In a gripper's turning drive, two of these wheels sit opposite each other between a central pinion and a ring gear. You're designing the wheel.

The pinion has 18 teeth and the ring 90 inner teeth, module 2.5, 20° pressure angle; the wheel's axis is 67.5 mm from the pinion's. The pinion's teeth are 30 mm wide. The wheel turns on a fixed 20 mm pin with two ball bearings side by side, each 20 × 42 × 12 mm, fitted from below. Plates above and below leave 58 mm of height.

At peak each mesh carries 3.8 kN, in both directions, at about 20 rpm. The drive is greased and closed. 80 a year.

The centre distance gives the teeth: 2 × 67.5 / 2.5 − 18 = 36, which also fills the gap to the 90-tooth ring. The width matches the pinion's 30 mm.

Both meshes push the wheel the same way, so its bearings take 7.6 kN at peak, and every tooth bends both ways. Root stress is about 3800 / (30 × 2.5 × 0.37) = 137 MPa. I choose 42CrMo4, turned and hobbed, with induction-hardened teeth.

The 42 mm bore takes both bearings. At the top it narrows to 37 mm, a lip that stops the outer races. A groove 44.5 mm across below them takes a circlip, so they go in from one side. The bearing seat is ground after hardening, since the heat moves it.

The part in FreeCAD (millimetres):

```python
"""Idler gear."""

import math
import FreeCAD as App
import Part
from FreeCAD import Vector

LEAD_IN = 0.5
PRESSURE_ANGLE = 20
MODULE = 2.5
IDLER_TEETH = 36
GEAR_W = 30
GEAR_PLAY = 0.12
BEARING_D = 42
BEARING_W = 12
BEARING_Z = 4
IDLER_LIP = 37
BORE_GROOVE = (44.5, 1.85)


def disc(d, z0, z1):
    return Part.makeCylinder(d / 2, z1 - z0, Vector(0, 0, z0))


def teeth(module, count, z0, z1, tip, root, play, start=0):
    """An involute wheel with a tooth at the start angle."""
    pitch = module * count / 2
    base = pitch * math.cos(math.radians(PRESSURE_ANGLE))

    def involute(r):
        return math.tan(math.acos(base / r)) - math.acos(base / r)

    def half(r):
        return (math.pi * module / 2 - play) / (2 * pitch) + involute(pitch) - involute(max(r, base))

    def point(r, k, side):
        angle = math.radians(start + 360 * k / count) + side * half(r)
        return Vector(r * math.cos(angle), r * math.sin(angle), z0)

    low, high = max(base, pitch - root), pitch + tip
    edges = []
    for k in range(count):
        if low > pitch - root:
            edges.append(Part.LineSegment(point(pitch - root, k, -1), point(low, k, -1)).toShape())
        edges.append(Part.Arc(*[point(low + (high - low) * f, k, -1) for f in (0, 0.45, 1)]).toShape())
        edges.append(Part.LineSegment(point(high, k, -1), point(high, k, 1)).toShape())
        edges.append(Part.Arc(*[point(low + (high - low) * f, k, 1) for f in (1, 0.45, 0)]).toShape())
        if low > pitch - root:
            edges.append(Part.LineSegment(point(low, k, 1), point(pitch - root, k, 1)).toShape())
        edges.append(Part.LineSegment(point(pitch - root, k, 1), point(pitch - root, k + 1, -1)).toShape())
    return Part.Face(Part.Wire(edges)).extrude(Vector(0, 0, z1 - z0))


piece = teeth(MODULE, IDLER_TEETH, 0, GEAR_W, MODULE, 1.25 * MODULE, GEAR_PLAY)
piece = piece.cut(disc(IDLER_LIP, 0, GEAR_W))
piece = piece.cut(disc(BEARING_D, 0, BEARING_Z + 2 * BEARING_W))
piece = piece.cut(Part.makeCone(BEARING_D / 2 + LEAD_IN, BEARING_D / 2, LEAD_IN))
piece = piece.cut(disc(BORE_GROOVE[0], BEARING_Z - BORE_GROOVE[1], BEARING_Z))

result = piece
Part.show(result)
```
